The lubricator needs a container for at least 100 mL of mineral oil, whose level can be seen. It is under full air pressure: 1.0 MPa, proof 1.5 MPa, at 5 to 50 °C.

A slotted guard carries it from below. The guard's rim is a 35° cone, and the datum is the plane where this is 55.8 mm wide. Inside, the guard narrows from 51.2 mm to 49.4 mm at 102.5 mm down, where its floor has a 25.6 mm hole. Front and back it has an eye, 8.5 mm wide, from 4.6 to 7.5 mm down. Guard and bowl must turn and come off together, yet part when the guard's sides are squeezed.

Above the datum the bowl enters a 56 mm bore, straight from 1.8 to 11 mm up, and seals there with a 52 x 2 mm O-ring. A valve plate, 47.4 mm across, hangs in its mouth. The 6 mm oil tube ends 93 mm down, 12.7 mm off centre. 100,000 a year.

Sealed at 56 mm, the bowl is pushed down with 56² × π/4 × 1.0 = 2,460 N. A thread would put that into notches, which clear plastics stand badly. So the bowl rests on the guard's cone, where about 320 mm² carry 8 MPa, and the corner below is rounded to 3 mm.

It has to be clear and tough, hence polycarbonate, injection moulded in a polished tool with slides for the groove and barbs. Just below the shoulder the wall is 2.95 mm thick and sees 1.0 × 20.85 / 2.95 = 7.1 MPa.

With about 40 mm inside and the floor 103 mm down it holds some 120 mL, of which 5 mL stay below the tube. The floor is a cone that passes just under the tube's end, and the 25 mm foot stands in the guard's hole.

The O-ring's groove leaves 1.65 mm for a 2 mm cord, a squeeze of 17%. Two barbs, 8 mm wide, catch 0.6 mm in the guard's eyes and make both turn together.

The model, in FreeCAD:

```python
"""Oil bowl."""

from math import radians, sin, tan

import FreeCAD as App
import Part
from FreeCAD import Vector

SEAL_D = 56
GUARD_D = 56
GUARD_BORE = 51.2
FOOT_D = 25
CONE = 35
BARB_Z = -5.2
BARB_W = 8
CATCH = 0.6
BOWL_L, BOWL_FLOOR, BOWL_GROOVE = 107, -103, 4.3


def slope(degrees):
    return tan(radians(degrees))


def spin(*points):
    """Revolves an outline of (radius, height) or (radius, height, corner radius) about the Z axis."""
    corners = [Vector(p[0], 0, p[1]) for p in points]
    arcs, ends = [], []
    for i, p in enumerate(points):
        corner = corners[i]
        if len(p) == 2:
            arcs.append(None)
            ends.append((corner, corner))
            continue
        back = (corners[i - 1] - corner).normalize()
        ahead = (corners[(i + 1) % len(corners)] - corner).normalize()
        half = back.getAngle(ahead) / 2
        start = corner + back * (p[2] / tan(half))
        end = corner + ahead * (p[2] / tan(half))
        middle = corner + (back + ahead).normalize() * (p[2] / sin(half) - p[2])
        arcs.append(Part.Arc(start, middle, end).toShape())
        ends.append((start, end))
    edges = []
    for i, arc in enumerate(arcs):
        edges.append(Part.makeLine(ends[i - 1][1], ends[i][0]))
        if arc:
            edges.append(arc)
    return Part.Face(Part.Wire(edges)).revolve(Vector(0, 0, 0), Vector(0, 0, 1), 360)


def on_cone(r):
    """The point at this radius on the cone by which the guard carries the bowl."""
    return r, (r - SEAL_D / 2 + 0.1) * slope(CONE)


rim, groove, barb = SEAL_D / 2 - 0.1, SEAL_D / 2 - 1.65, GUARD_BORE / 2 + CATCH
bowl = spin((24.1, 9.5), (rim - 0.5, 9.5), (rim, 8.6), (rim, BOWL_GROOVE + 2.7), (groove, BOWL_GROOVE + 2.7, 0.4), (groove, BOWL_GROOVE, 0.4), (rim, BOWL_GROOVE), (rim, 0),
            (*on_cone(24.8), 3), (23.8, -14, 30), (22.45, -92, 12), (FOOT_D / 2, -102.3, 2), (FOOT_D / 2 - 0.1, -BOWL_L, 2.5), (0, -BOWL_L),
            (0, BOWL_FLOOR), (8.3, BOWL_FLOOR, 1.5), (19.25, -90.5, 10), (21.1, -2, 10), (24, 5, 3))  # conical floor

# two barbs snap into the guard and turn with it; squeezing the guard's sides frees them
barbs = spin((24, BARB_Z), (barb, BARB_Z), (barb, BARB_Z - 0.3), (barb - 0.8, BARB_Z - 1.9), (24, BARB_Z - 2.1))
barbs = barbs.common(Part.makeBox(BARB_W, GUARD_D, GUARD_D, Vector(-BARB_W / 2, -GUARD_D / 2, -GUARD_D / 2)))

result = bowl.fuse(barbs).removeSplitter()
Part.show(result)
```
